The side door of an orchard robot is one flat steel sheet, 1.5 mm thick, 1,092 mm long and 511 mm high. By itself it drums and bows. Design a stiffener for its inner face; each door gets two, at 75 and 435 mm above the lower edge.

Measured from the hinge edge, the frame's posts leave the space from 28 to 1,064 mm free when the door is shut. The door swings outward. Behind the sheet there are 28 mm to the next wall. A switch below the lower stiffener reaches up to 62 mm from the door's lower edge.

Someone will lean on the door: take 200 N at mid-length, on one stiffener alone, and keep the bow under 5 mm. The door lives outdoors, with dew and wash water. Ten stiffeners a year.

A closed tube resists both bowing and twisting, and its flat side can be stitched to the sheet. Mild steel suits the door for welding, and both are powder coated together.

I take 20 x 20 x 2 mm square tube, 940 mm long. Taken over the full 1,036 mm between the posts, 200 N at the middle bows it 200 x 1,036³/(48 x 210,000 x 7,560) = 2.9 mm. The bare sheet beyond its ends adds a little, which the 5 mm allows. The stress is 51,800/756 = 69 MPa.

At 20 mm deep it keeps 8 mm from the wall behind. The lower rib's underside lies at 65 mm, 3 mm above the switch; a 25 mm tube would leave only 0.5 mm there. Centred on the door, the rib ends 76 mm from each edge, well clear of the posts even as the door swings.

Each rib takes two saw cuts and one 4 mm hole in the middle of its underside, which lets water out.

The part in build123d (millimetres):

```python
"""Door rib. The origin is in the middle of the tube; x runs along it, away from the hinges, and z points up."""

from build123d import *

UP, DOWN = Vector(0, 0, 1), Vector(0, 0, -1)
RIGHT = Vector(1, 0, 0)
REAR = Vector(0, 1, 0)
TUBE_WALL = 2
DOOR_RIB = (20, 940)


def at(point, z=UP, x=None):
    """The place at a point whose z, and x if given, run along these directions."""
    z = Vector(z)
    x = x if x is not None else (REAR if abs(z.X) > 0.999 else RIGHT - z * z.X)
    return Location(Plane(Vector(point), x_dir=x, z_dir=z))


def oblong(u0, u1, v0, v1, radius=0):
    return [(u0, v0, radius), (u1, v0, radius), (u1, v1, radius), (u0, v1, radius)]


def outline(points, plane=Plane.XY):
    """A closed sketch through (u, v) or (u, v, corner radius)."""
    with BuildSketch(plane) as sketch:
        Polygon(*[p[:2] for p in points], align=None)
        for u, v, radius in (p for p in points if len(p) == 3 and p[2]):
            fillet(sketch.vertices().sort_by_distance((u, v, 0))[0], radius)
    return sketch.sketch


def pad(points, amount, plane=Plane.XY, mode=Mode.ADD):
    extrude(outline(points, plane), amount, dir=plane.z_dir, mode=mode)


def drill(spots, d, depth, way=UP):
    """Holes into a face that looks along way."""
    with Locations(*[at(p, way) for p in spots]):
        Cylinder(d / 2, depth, align=(Align.CENTER, Align.CENTER, Align.MAX), mode=Mode.SUBTRACT)


def box_tube(w, h, length, plane, wall=TUBE_WALL):
    """Rectangular tube, centred on the plane."""
    start = plane.offset(-length / 2)
    pad(oblong(-w / 2, w / 2, -h / 2, h / 2, wall), length, start)
    pad(oblong(wall - w / 2, w / 2 - wall, wall - h / 2, h / 2 - wall), length, start, Mode.SUBTRACT)


def plain_tube(side, length, height=None):
    height = height or side
    with BuildPart() as tube:
        box_tube(side, height, length, Plane.YZ)
        drill([(0, 0, -height / 2)], 4, TUBE_WALL, DOWN)  # lets water out
    return tube.part


result = plain_tube(*DOOR_RIB)
```
